- Pinion of a compound gear in a servo. Number needed: 50,000 a year.
- Runs free on a fixed hardened pin of 1.99 mm. Thrust faces below and above stand 5.65 mm apart; z = 0 is 0.05 mm above the lower one.
- Drives a brass wheel at 9.2 mm centres: 37 teeth, module 0.4, 25°, shift −0.77, from z 2.55 to 5.55. The ratio is 3.7:1.
- Is driven by, and turns as one with, a brass cup wheel whose end wall lies from z 0.3 to 2.0.
- Carries 0.24 N·m at stall. Up to about 1,060 rpm unloaded, in grease.

Stall puts 0.24 / 0.002 = 120 N on a tooth. With so thin a wall round the pin I estimate up to 570 MPa, at which brass would yield, so the pinion is 42CrMo4, bought hardened and tempered to 30 HRC. Bar in that state can still be turned, reamed and hobbed, and no heat treatment follows to distort the teeth.

- Ten teeth of module 0.4 give the ratio. A shift of +0.3 keeps the hob from undercutting them and makes the roots thicker. The tips are 5.0 mm across.
- The roots are 3.24 mm across and the bore is 2.0 mm, which leaves 0.62 mm of wall.
- The teeth run the full 5.5 mm. Over the first 2 mm they are turned down to 4.3 mm, so the stub presses into a matching hole in the wheel, and the full teeth above form a shoulder against it.
- 5.5 mm between the thrust faces leaves 0.15 mm of end play.
- A 0.15 mm chamfer at each end removes the sharp corners and leads the stub in.

The model, in build123d:

```python
"""Second pinion."""

import functools
import math
from collections import namedtuple
from build123d import *

Gear = namedtuple("Gear", "module pressure_angle teeth shift tip_d backlash")
WHEEL_2 = Gear(0.3, 20, 50, -0.77, 15.1, 0.03)
PINION_2 = Gear(0.4, 25, 10, 0.3, 5, 0.02)
Stage = namedtuple("Stage", "wheel pinion face length stub_d stub_l pilot_d end_chamfer")
STAGE_2 = Stage(WHEEL_2, PINION_2, face=1.3, length=5.5, stub_d=4.3, stub_l=2, pilot_d=3.45, end_chamfer=0.15)
STUB_CHAMFER = 0.15
PIN_BORE = 2


def involute(angle):
    return math.tan(angle) - angle


def polar(radius, angle):
    return radius * math.cos(angle), radius * math.sin(angle)


def root_d(gear):
    return gear.module * (gear.teeth - 2.5 + 2 * gear.shift)


def half_tooth(gear, radius):
    """Half the angle that a tooth takes up at that radius."""
    pressure = math.radians(gear.pressure_angle)
    base = gear.module * gear.teeth / 2 * math.cos(pressure)
    at_pitch = (math.pi / 2 + 2 * gear.shift * math.tan(pressure) - gear.backlash / gear.module) / gear.teeth
    return at_pitch + involute(pressure) - involute(math.acos(min(1, base / radius)))


@functools.cache
def toothed(gear, inner_d=None, outer_d=None):
    """The outline of a spur gear with a tooth on +x, between two diameters: root and tip, unless others are given."""
    inner, outer = (inner_d or root_d(gear)) / 2, (outer_d or gear.tip_d) / 2
    base = gear.module * gear.teeth / 2 * math.cos(math.radians(gear.pressure_angle))
    start = base if base > inner + 0.05 else inner
    radii = [start + (outer - start) * share for share in (0, 0.15, 0.4, 0.7, 1)]
    rise, fall = ([polar(r, side * half_tooth(gear, r)) for r in radii] for side in (-1, 1))
    foot = half_tooth(gear, inner)
    with BuildLine() as tooth:
        Spline(rise)
        RadiusArc(rise[-1], fall[-1], -outer)
        Spline(fall)
        RadiusArc(polar(inner, foot), polar(inner, 2 * math.pi / gear.teeth - foot), -inner)
        if start > inner:
            Line(polar(inner, -foot), rise[0])
            Line(fall[0], polar(inner, foot))
    with BuildSketch() as outline:
        make_face([edge.rotate(Axis.Z, 360 * k / gear.teeth) for k in range(gear.teeth) for edge in tooth.edges()])
    return outline.sketch


def turned(points, x=0):
    """A solid of revolution about an upright axis at x, from radius and z."""
    with BuildPart() as solid:
        with BuildSketch(Plane.XZ):
            Polygon(*[(x + r, z) for r, z in points], align=None)
        revolve(axis=Axis((x, 0, 0), (0, 0, 1)))
    return solid.part


stage = STAGE_2

with BuildPart() as pinion:
    extrude(toothed(stage.pinion), amount=stage.length)
    stub, tip, outside, lead = stage.stub_d / 2, stage.pinion.tip_d / 2, stage.pinion.tip_d, stage.end_chamfer
    add(turned([(stub - STUB_CHAMFER, 0), (outside, 0), (outside, stage.stub_l), (stub, stage.stub_l), (stub, STUB_CHAMFER)]), mode=Mode.SUBTRACT)
    add(turned([(tip - lead, stage.length), (tip + lead, stage.length - 2 * lead), (tip + lead, stage.length)]), mode=Mode.SUBTRACT)
    Hole(PIN_BORE / 2)

result = pinion.part
```
